The brake of a large rotor sits inside a steel column. A window in the column lets a fitter check the brake's gaps, and a hand lever that frees the brake sticks out through the same window. Needed: a removable cover for the window, 2 a year.

Datum: centre of the window, on a flat 121 mm wide and 100 mm high.

- The window is 80 wide and 64 high.
- The flat has four M5 threads at ±50 across and ±36 up.
- The lever is a 10 mm rod, square to the flat, 19 below the datum. It must be free to rise 10 mm. It unscrews from outside.
- The lever may rub the cover, which must not rust where it is rubbed.
- Indoors; no load but handling.

The cover only has to close a hole and let a rod move, so a flat laser-cut plate does it. I choose 3 mm stainless 304 because the lever may rub the slot's edge, where paint would wear through.

At 120 × 96 mm it stays on the flat and overlaps the window by 20 mm at the sides and 16 mm above and below. Four 5.5 mm holes meet the threads.

The lever gets an upright slot, 12 × 36 mm, centred 19 mm below the middle. That leaves 1 mm on each side of the rod and 13 mm of upward movement. Below the slot 11 mm of plate remains, so the edge stays closed. With the lever unscrewed, the cover lifts straight off.

The part in FreeCAD (millimetres):

```python
"""Hatch cover."""

import FreeCAD as App
import Part
from FreeCAD import Vector

UP = Vector(0, 0, 1)


def both(size):
    return (-size, size)


def grid(xs, ys):
    return [(x, y) for x in xs for y in ys]


CLEAR = {3: 3.4, 4: 4.5, 5: 5.5, 6: 6.6, 8: 9, 10: 11, 12: 13.5, 16: 17.5, 20: 22}
FLOOR_T = 25
FOOT_T = 40
PLATE_T = 24
COLUMN_Z = FLOOR_T + FOOT_T
COLUMN_FLOOR_Z = COLUMN_Z + PLATE_T
HATCH_Z = 172
HATCH = (120, 96, 3)
HATCH_SCREWS = grid(both(50), both(36))
LEVER_SLOT = (36, 12)
RELEASE_Z = 64


def drill(shape, points, d, depth, way=UP):
    """Plain holes, from a face that looks that way."""
    return shape.cut([Part.makeCylinder(d / 2, depth, Vector(x, y, 0), way * -1) for x, y in points])


def slot_face(length, width, y):
    """A slot along Y, centred on (0, y)."""
    r = width / 2
    low = y - length / 2 + r
    high = y + length / 2 - r
    return Part.Face(Part.Wire([
        Part.LineSegment(Vector(r, low, 0), Vector(r, high, 0)).toShape(),
        Part.Arc(Vector(r, high, 0), Vector(0, high + r, 0), Vector(-r, high, 0)).toShape(),
        Part.LineSegment(Vector(-r, high, 0), Vector(-r, low, 0)).toShape(),
        Part.Arc(Vector(-r, low, 0), Vector(0, low - r, 0), Vector(r, low, 0)).toShape(),
    ]))


cover = Part.makeBox(*HATCH, Vector(-HATCH[0] / 2, -HATCH[1] / 2, -HATCH[2]))
corners = [e for e in cover.Edges if e.BoundBox.ZLength > HATCH[2] / 2]
cover = cover.makeFillet(6, corners)
slot = slot_face(*LEVER_SLOT, COLUMN_FLOOR_Z + RELEASE_Z - HATCH_Z)
cover = cover.cut(slot.extrude(Vector(0, 0, -HATCH[2])))
cover = drill(cover, HATCH_SCREWS, CLEAR[5], HATCH[2])

result = cover
Part.show(result)
```
